A pinion slides onto a 40 mm keyed shaft and must be clamped hard against the shaft's shoulder, so that reversing torque is carried by friction and doesn't hammer the key. The shaft has an M16 centre thread 36 mm deep and ends 1 mm below the floor of a recess in the pinion's face, 50 mm across and at least 17 deep, from which nothing may stick out; the screw pulls with about 90 kN. Each machine has three such drives, which makes 60 a year, and they run in grease.

This is a thick washer that must press on the pinion and not on the shaft. The shaft ends 1 mm lower, so a flat disc does it. At 48 mm it leaves 1 mm all round in the recess and bears on a ring from 40 to 48 mm. That ring has 553 mm², less about 43 for the pinion's keyway, so 90 kN gives 176 MPa, which C45 bears.

It is 12 mm thick. The M16 countersunk head takes 8 mm of that and leaves 4 mm of full wall beneath, and the head ends flush, so cap and screw stay 5 mm inside the recess. A cap head would add 16 mm and stick out.

It is turned from bar in one chucking: face, 1 mm chamfer, 17.5 mm hole and 90 degree sink, then parted off and faced. Zinc plating protects it in stock.

The part in FreeCAD (millimetres):

```python
"""Pinion cap."""

import FreeCAD as App
import Part
from FreeCAD import Vector

CLEAR = {4: 4.5, 5: 5.5, 6: 6.6, 8: 9, 10: 11, 12: 13.5, 16: 17.5, 20: 22}  # ISO 273, medium
SUNK_HEAD = {6: (13.44, 4), 16: (33.6, 10), 20: (40.32, 12)}  # ISO 10642: head, key
SIZE_142 = {"thread": 16, "cap": 48}  # thread: DIN 332-2 centre hole; cap: of its pinion
PINION_CHAMFER = 1
CAP_T = 12


def rod(diameter, start, end):
    """A cylinder on the z axis, between two heights."""
    return Part.makeCylinder(diameter / 2, end - start, Vector(0, 0, start))


reducer = SIZE_142

cap = rod(reducer["cap"], 0, CAP_T)
top_edges = [e for e in cap.Edges if abs(e.CenterOfMass.z - CAP_T) < 1e-6]
cap = cap.makeChamfer(PINION_CHAMFER, top_edges)

# 90 degree countersink: as deep as its radius
head_r = SUNK_HEAD[reducer["thread"]][0] / 2
cap = cap.cut(rod(CLEAR[reducer["thread"]], 0, CAP_T))
cap = cap.cut(Part.makeCone(0, head_r, head_r, Vector(0, 0, CAP_T - head_r)))

result = cap
Part.show(result)
```
